- Closes the gap between the main pad and the tilting head pad of a treatment table, so that nothing falls into the hinge.
- Level, the pads' upright end faces are 28 mm apart. The hinge axis lies midway between them, 12.5 mm below the pads' undersides.
- The head pad tilts 37 degrees down and 33 up.
- The flap is sewn to both pads' covers, in a band from 1 to 7 mm above the undersides.
- The head pad is the narrower one: 434 mm wide, with 25 mm corner radii.
- It is wiped with disinfectant and flexes many times a day.
- 300 a year.

The flap has to follow the tilt without ever pulling on its seams. The seam lines are 28 mm apart when level, about 16 mm with the head pad fully up and 39 mm with it fully down. I lay the flap in a loop with 76 mm of free cloth, so it stays slack at both ends.

Each edge has a 6 mm strip for the seam, which fits the sewing band. Cut flat, the piece is about 88 mm long.

It is 384 mm wide: the straight part of the head pad's end, 434 less two 25 mm corners. Any wider, and the seam would have to run round the corners and pucker.

The material is vinyl-coated cloth, 1 mm thick, which wipes clean and bends easily. It is a plain rectangle cut with a knife, and is sewn on while both covers are still empty and lie flat under the machine.

CAD program (FreeCAD, mm):

```python
"""Hinge flap. A loop of cloth between the ends of the body and head pads.

Drawn with the head pad fully down; the head pad is toward +x, and z is up.
The origin is the loop's centre, 19.5 above the hinge axis and 6.5 from it toward the head pad.
"""

import FreeCAD as App
import Part
from FreeCAD import Vector
from math import cos, radians, sin, tan

sind, cosd, tand = (lambda a, f=f: f(radians(a)) for f in (sin, cos, tan))
HEAD_TUBE = (25, 25, 2, 3)
HEAD_DROP = 37
HEAD_MID = -HEAD_TUBE[1] / 2
SKIN = 1
HEAD_PAD = ([(14, -217, 25), (480, -217, 125), (480, 217, 125), (14, 217, 25)], 82, (44, 55))
SEAM = 6
FLAP_W = 384
FLAP_Z = SKIN + SEAM - HEAD_MID
FLAP_R = HEAD_PAD[0][0][0] + FLAP_Z * tand(HEAD_DROP / 2)


def loop(r, a, seam=0):
    """Point at angle a on the loop of radius r, moved by seam along the tangent."""
    return Vector(r * cosd(a) - seam * sind(a), -FLAP_W / 2, r * sind(a) + seam * cosd(a))


FLAP_IN = FLAP_R - SKIN
TOP = 90 - HEAD_DROP / 2

outer = Part.Arc(loop(FLAP_R, -HEAD_DROP), loop(FLAP_R, TOP), loop(FLAP_R, 180)).toShape()
inner = Part.Arc(loop(FLAP_IN, 180), loop(FLAP_IN, TOP), loop(FLAP_IN, -HEAD_DROP)).toShape()
body_end = Part.makePolygon([
    loop(FLAP_R, 180),
    loop(FLAP_R, 180, SEAM),
    loop(FLAP_IN, 180, SEAM),
    loop(FLAP_IN, 180),
])
head_end = Part.makePolygon([
    loop(FLAP_IN, -HEAD_DROP),
    loop(FLAP_IN, -HEAD_DROP, -SEAM),
    loop(FLAP_R, -HEAD_DROP, -SEAM),
    loop(FLAP_R, -HEAD_DROP),
])
profile = Part.Wire([outer] + body_end.Edges + [inner] + head_end.Edges)

result = Part.Face(profile).extrude(Vector(0, FLAP_W, 0))
Part.show(result)
```
